- Part of a small tilting drive on a waterjet head: it carries the motor's magnet ring and turns the reducer's input.
- Datum: the end face of the reducer's input hub; distances run away from the reducer.
- Hub: 32 mm diameter, with six M3 threads on a 25.5 mm circle.
- Magnet ring: 40 mm bore, 49.8 mm outside, 14 mm long. It must lie from 6.5 to 20.5 mm.
- Tail bearing: 12 x 21 x 5 mm, its inner ring from 26.5 to 31.5 mm. It mustn't be loaded endwise.
- Encoder: its board lies at 38 mm and reads a magnet, 6 mm diameter and 3 mm long, that turns on the axis. The field must not be disturbed.
- 0.75 N m, up to 2,000 rpm, reversing.
- Sealed housing in a wet place; 80 a year.

The encoder reads a small magnet sunk in the shaft's end. Ordinary steel around it would draw off its field, so the shaft is 304 stainless, which is practically non-magnetic and doesn't rust if damp gets in.

All seats share one axis, so it is turned. A recess 3 mm deep centres on the 32 mm hub. Six clearance holes run right through the body, so M3 screws go in from the motor's side.

A 44 mm collar ends at 6.5 mm and stops the magnet ring. The seat is 39.96 mm, which leaves a thin film for glue. At 0.75 N m the film carries 38 N on 1,760 mm², about 0.02 MPa.

The tail steps down for the 12 mm bearing. Its shoulder stops 0.5 mm short of the inner ring, to let the shaft grow or shift without loading the bearing endwise. For that the ring must also slide on its seat. The bearing's bore is 11.992 to 12.000 mm, so a seat of 12.00 mm can be 0.008 mm too thick and grip it. The seat is therefore 11.98 to 11.99 mm, which leaves 0.002 to 0.02 mm of play. The end, at 35.5 mm, is bored 6.1 x 3 mm for the magnet.

The part in build123d (millimetres):

```python
"""Rotor shaft. The end face of the reducer's hub, the brief's datum, lies at z = -35.5; the brief's distances run down from it, toward -z."""

import math
from build123d import *

CLEAR = {3: 3.4, 4: 4.5, 5: 5.5, 6: 6.6, 8: 9, 10: 11, 12: 13.5, 16: 17.5}
LEAD_IN = 0.5
WAVE_IN = -35.5
WAVE_IN_D = 32
WAVE_IN_PCD = 25.5
STATOR, STATOR_Z, ROTOR = (70, 51, 10, 5), -54, (49.8, 40, 14)  # frameless motor 70 x 10
SHIELD_Z = (-62, -73)
TAIL_BEARING = (12, 21, 5)
MAGNET = (6, 3)
TAIL_FLOAT, SHAFT_END = 0.5, -71
UP = (0, 0, 1)
DOWN = (0, 0, -1)
ADD = Mode.ADD
CUT = Mode.SUBTRACT


def sin(degrees):
    return math.sin(math.radians(degrees))


def cos(degrees):
    return math.cos(math.radians(degrees))


def at(point, z=UP, x=None):
    return Location(Plane(origin=point, x_dir=x, z_dir=z))


def ring_of(diameter, count, z=0, start=0):
    return [(diameter / 2 * cos(start + k * 360 / count), diameter / 2 * sin(start + k * 360 / count), z) for k in range(count)]


def outline(points):
    """A sketch through corners (a, b), or (a, b, radius) where they are rounded."""
    with BuildSketch() as sketch:
        Polygon(*[p[:2] for p in points], align=None)
        for radius in {p[2] for p in points if len(p) > 2}:
            corners = [Vector(p[:2]) for p in points if p[2:] == (radius,)]
            fillet([v for v in sketch.vertices() if any((Vector(v) - c).length < 1e-4 for c in corners)], radius)
    return sketch.sketch


def rod(points, along, d, length, mode=ADD):
    with Locations(*[at(p, along) for p in points]):
        Cylinder(d / 2, length, align=(Align.CENTER, Align.CENTER, Align.MIN), mode=mode)


def hole(points, along, d, depth):
    rod(points, along, d, depth, CUT)


def lathed(profile, mode=ADD):
    """Revolves (diameter, z) corners about z."""
    revolve(Plane.XZ * outline([(p[0] / 2, *p[1:]) for p in profile]), Axis.Z, mode=mode)


ROTOR_TOP = STATOR_Z + (STATOR[2] + ROTOR[2]) / 2


def shaft_profile():
    low, pilot, d = ROTOR_TOP - ROTOR[2], WAVE_IN + 3, TAIL_BEARING[0] - 0.015  # the bearing slides on its seat: 11.98 to 11.99
    return [(0, WAVE_IN), (WAVE_IN_D + 0.03, WAVE_IN), (WAVE_IN_D + 0.03, pilot - LEAD_IN), (WAVE_IN_D + 1.03, pilot), (44, pilot), (44, ROTOR_TOP), (ROTOR[1] - 0.04, ROTOR_TOP), (ROTOR[1] - 0.04, low + LEAD_IN), (ROTOR[1] - 1.04, low),
            (14.5, low), (14.5, SHIELD_Z[0] + TAIL_FLOAT), (d, SHIELD_Z[0] + TAIL_FLOAT), (d, SHAFT_END + LEAD_IN), (d - 1, SHAFT_END), (MAGNET[0] + 0.1, SHAFT_END), (MAGNET[0] + 0.1, SHAFT_END + MAGNET[1]), (0, SHAFT_END + MAGNET[1])]


with BuildPart() as shaft:
    lathed(shaft_profile())
    hole(ring_of(WAVE_IN_PCD, 6, WAVE_IN), DOWN, CLEAR[3], 25)

result = shaft.part
```
